A robot arm's cables rise through the hollow shaft of its first motor. The shaft spins at up to 1,800 rpm, and the cables must never touch it.

- Datum: top face of the turning link's hub, measured down.
- The hub is 10 mm thick there, with a 17.98 mm hole on the axis. Its top face is as cast. The guard is held in it and turns slowly with the link.
- The shaft's bore is 19 mm, from 18 to 123 mm down.
- Ten cables of 2.8 to 4.8 mm and two 2 mm hoses pass through, and twist by up to 170° each way.
- The guard may not touch the shaft, and nothing supports its lower end.
- Fifty are needed a year.

Between a 19 mm spinning bore and the cables there is room only for a thin tube. The cables and hoses fill about 107 mm². A 16 mm bore offers 201 mm², so they lie loose and can twist.

The outside is 17.8 mm, which leaves a 0.9 mm wall and 0.6 mm to the shaft all round. Over that length the tube must hang straight. It is therefore turned from 303, with seat, shoulder and tip in one chucking; bent or drawn stock could use up the gap.

The top 10 mm is 18.02 mm in diameter and presses into the hub with 0.04 mm of interference. A 22 mm head stops on the hub's face, and is meant to square the tube to the axis. An as-cast face can't do that: a slope of 0.1 mm across the head moves the tube 0.56 mm at the shaft's lower end, nearly the whole gap. The link's designer is therefore asked to spot-face the hub to 24 mm, square to its hole within 0.03 mm across the head, which moves the tube by only 0.17 mm there. The cut is to be no more than 0.5 mm deep, and lowers the tube by as much.

It reaches 130 mm down, 7 mm past the shaft's end, so the cables leave it clear of the moving edge.

The twisting cables would chafe on sharp corners at the ends of the tube's own bore. The bore therefore has a polished radius of 0.5 mm at the tip, where the wall is only 0.9 mm, and 1 mm at the head.

The part in CadQuery (millimetres):

```python
"""J1 guard tube. Keeps the harness off the hollow shaft. It is pressed in up to its head, which sets it square and in line once the hub is spot-faced."""

import cadquery as cq

LEAD_IN = 0.5
PRESS = 0.02
TIP_ROUND, HEAD_ROUND = 0.5, 1  # polished radii at the ends of the bore, where the cables twist
GUARD_TUBES = {"J1": (18, 130, 10), "J4": (14, 82, 7)}  # diameter, length under the head, and of the pressed seat; the wall is 1 there and 0.9 below


axis = "J1"

d, long, seat = GUARD_TUBES[axis]
points = [
    (d - 2, 1.5),
    (d + 4 - 2 * LEAD_IN, 1.5),
    (d + 4, 1.5 - LEAD_IN),
    (d + 4, 0),
    (d + PRESS, 0),
    (d + PRESS, -seat),
    (d - 0.2, -seat - LEAD_IN),
    (d - 0.2, -long),
    (d - 2, -long),
]  # (diameter, z)

tube = (
    cq.Workplane("XZ")
    .polyline([(diameter / 2, z) for diameter, z in points])
    .close()
    .revolve(360, (0, 0), (0, 1))
)
for end, radius in (("<Z", TIP_ROUND), (">Z", HEAD_ROUND)):
    tube = tube.faces(end).edges(cq.selectors.RadiusNthSelector(0)).fillet(radius)

result = tube
```
